Two of these toothed wheels lock and turn the spool of a lashing strap, one at each end, and they must work in phase.

Each sits in a 5.1 mm gap between a frame cheek and a handle arm. The spool is two half-round bars within a 25 mm circle, their flats 5.5 mm apart and their edges rounded to 2 mm; the wheel must drive them and keep them apart.

A square-nosed holding pawl, 4 mm thick, slides in radially, centred on the spool's axis, down to 21 mm radius. It holds 12 kN per wheel. A 3 mm drive pawl reaches 21.7 mm radius and pushes with about 2.2 kN. Both must click over the teeth the other way. Open, the drive pawl rests at 26 mm radius and has to clear the wheel.

A handle stroke turns the spool by up to 103°; whole steps should use most of that. Outdoor use, unsealed. We need 400,000 a year.

Eleven teeth make steps of 32.7°, so three use 98° of the 103° stroke and leave 5° for play. The tips at 25 mm radius pass 1 mm under the open drive pawl.

The pawl's nose is square, so the steep face of each tooth is parallel to it and bears flat. About 3.3 mm of depth remains after the tip is rounded; over 4.5 mm of thickness, 12 kN gives roughly 800 MPa. That calls for 42CrMo4 at 50 HRC, which yields near 1,400 MPa. A 5 mm land backs the face, and a gullet of 1.5 mm radius eases the root. The backs slope so that both pawls ride over them.

The 4.5 mm thickness leaves 0.3 mm on each side in the gap. Two D-holes, 0.2 mm larger than the bars all round, leave a 5.1 mm bar between them that spaces the spool. Stamping teeth and holes from one piloted strip keeps any two wheels in phase, as long as both are fitted the same way round: with eleven teeth, half a turn puts one half a step out.

CAD program (CadQuery, mm):

```python
"""Ratchet wheel. A gap lies at the holding pawl; each steep face is parallel to this pawl when it bears, and a broad land backs it up."""

from math import asin, atan2, cos, degrees, hypot, radians, sin, sqrt
import cadquery as cq

SPOOL_D = 25
SPOOL_SLOT = 5.5
SPOOL_EDGE_R = 2
SPOOL_ANGLE = 121                       # where the webbing slot points
TEETH, TIP_R, WHEEL_T = 11, 25, 4.5
ROOT_R, TOOTH_LAND, GULLET_R, KEY_PLAY = 21, 5, 1.5, 0.2        # the holding pawl's square noses come down to ROOT_R, over a round gullet
HOLD_ANGLE, HOLD_T = 171, 4             # thicker than the other sheets, as its noses carry the lashing from the teeth to the cheeks
PITCH = 360 / TEETH


def rotated(point, angle):
    """The point turned about the origin."""
    (x, y), a = point, radians(angle)
    return (x * cos(a) - y * sin(a), x * sin(a) + y * cos(a))


def polar(r, angle, side=0):
    """The point at radius r that lies `side` beside the ray at this angle."""
    return rotated((sqrt(r * r - side * side), side), angle)


def ramp_middle(start, end):
    """The middle of an arc that rises evenly from one point to another."""
    return polar(
        (hypot(*start) + hypot(*end)) / 2,
        degrees(atan2(start[1], start[0]) + atan2(end[1], end[0])) / 2,
    )


def spool_half(height, grow=0):
    r, y = SPOOL_D / 2 + grow, SPOOL_SLOT / 2 - grow
    x = sqrt(r * r - y * y)
    return (
        cq.Workplane("XY")
        .moveTo(-x, y)
        .threePointArc((0, r), (x, y))
        .close()
        .extrude(height)
        .edges("|Z")
        .fillet(SPOOL_EDGE_R + grow)
    )


face = HOLD_T / 2 + 0.1
foot, root = (ROOT_R, -HOLD_T / 2), (ROOT_R, face)
tip, heel = polar(TIP_R, 0, face), polar(TIP_R, 0, face + TOOTH_LAND)
slope = degrees(asin(GULLET_R / (face + HOLD_T / 2 - GULLET_R)))


def gullet(angle):
    """The point of the round gullet at this angle about its centre."""
    a = radians(angle)
    return (ROOT_R + GULLET_R * cos(a), face - GULLET_R + GULLET_R * sin(a))


next_foot = rotated(foot, PITCH)
turns = [HOLD_ANGLE - SPOOL_ANGLE + k * PITCH for k in range(TEETH)]

disc = cq.Workplane("XY").moveTo(*rotated(foot, turns[0]))
for turn in turns:
    disc = (
        disc.lineTo(*rotated(gullet(180 + slope), turn))
        .threePointArc(rotated(gullet(135 + slope / 2), turn), rotated(root, turn))
        .lineTo(*rotated(tip, turn))
        .lineTo(*rotated(heel, turn))
        .threePointArc(rotated(ramp_middle(heel, next_foot), turn), rotated(next_foot, turn))
    )

wheel = (
    disc.close()
    .extrude(WHEEL_T)
    .edges("|Z")
    .filter(lambda e: hypot(e.Center().x, e.Center().y) > TIP_R - 0.01)
    .fillet(0.5)
)

key = spool_half(WHEEL_T, KEY_PLAY)
wheel = wheel.cut(key).cut(key.rotate((0, 0, 0), (0, 0, 1), 180))

result = wheel
```
